This is the working end of a toy screwdriver that turns slotted wooden bolts. No metal is allowed.

- Handle: a bore 8.2 across and 17 deep in its front face. The blade is glued in.
- Bolt head: 22 across, with a slot right across it, 3 wide and 3.5 deep.
- Some bolts stand beside a rack whose edge is 7 from the bolt's axis. The rack's top is 36.5 above the floor of the slot. The handle, up to 19 across, must stay above the rack while the tip is in the slot.
- Loads: a twist of 0.45 N m; a sideways pull of 90 N, at the tip with the handle held, or at the handle's butt, 100 behind its front face, with the blade held.
- Children of three use it; the tip must be blunt.
- 20,000 a year.

Maple rod of 12 mm passes the rack's edge with 1 mm to spare. The bare length is 40, which holds the handle 3.5 above the rack. An 11 mm tang, 16 long, is turned on the other end, which leaves a shoulder of 0.5 to stop the blade at the handle's face. An 8 mm tang would suit the bore of 8.2, and 90 N at the tip would give it 3.6 N m / 50 mm³ = 72 MPa; maple bears about 100. But at the butt, 90 N would give 180, and it would break near 50 N. At 11 mm the butt's pull gives 9 N m / 131 mm³ = 69 MPa, and the tip's 28. The handle's designer is therefore asked to bore the screwdriver's handles 11.2, still 17 deep. That leaves a wall of 1.9 at the bore's bottom, where the butt's pull gives 7.5 N m / 228 mm³ = 33 MPa. The toy's wrench has the same handle on an 8 mm neck, so its handles must still be bored 8.2.

The tip is 2.5 thick, to enter a slot of 3 easily. Two hollow flats of 35 radius let the wood thicken quickly behind it, yet at the slot's mouth it is only 2.85 and still goes in. There the twist gives 450 / (0.29 x 12 x 2.85²) = 16 MPa, about the limit of maple in shear. The tip must therefore be tested, and it will wear if forced.

The flats are milled, and tumbling blunts the edges. The blade stays bare.

CAD program (CadQuery, mm):

```python
"""Blade. Its shoulder lies on x = 0."""

import cadquery as cq

SLOT_W = 3
TANG_D, TANG_L = 11, 16  # what is glued into the handle's bore of 11.2
BLADE_D, BLADE_L, BLADE_TIP, BLADE_HOLLOW = 12, 40, SLOT_W - 0.5, 35

tang = cq.Workplane("YZ").circle(TANG_D / 2).extrude(-TANG_L)

hollows = (  # two hollow flats
    cq.Workplane("XZ")
    .pushPoints([(BLADE_L, BLADE_TIP / 2 + BLADE_HOLLOW), (BLADE_L, -BLADE_TIP / 2 - BLADE_HOLLOW)])
    .circle(BLADE_HOLLOW)
    .extrude(BLADE_D, both=True)
)

blade = cq.Workplane("YZ").circle(BLADE_D / 2).extrude(BLADE_L).union(tang).cut(hollows)

result = blade
```
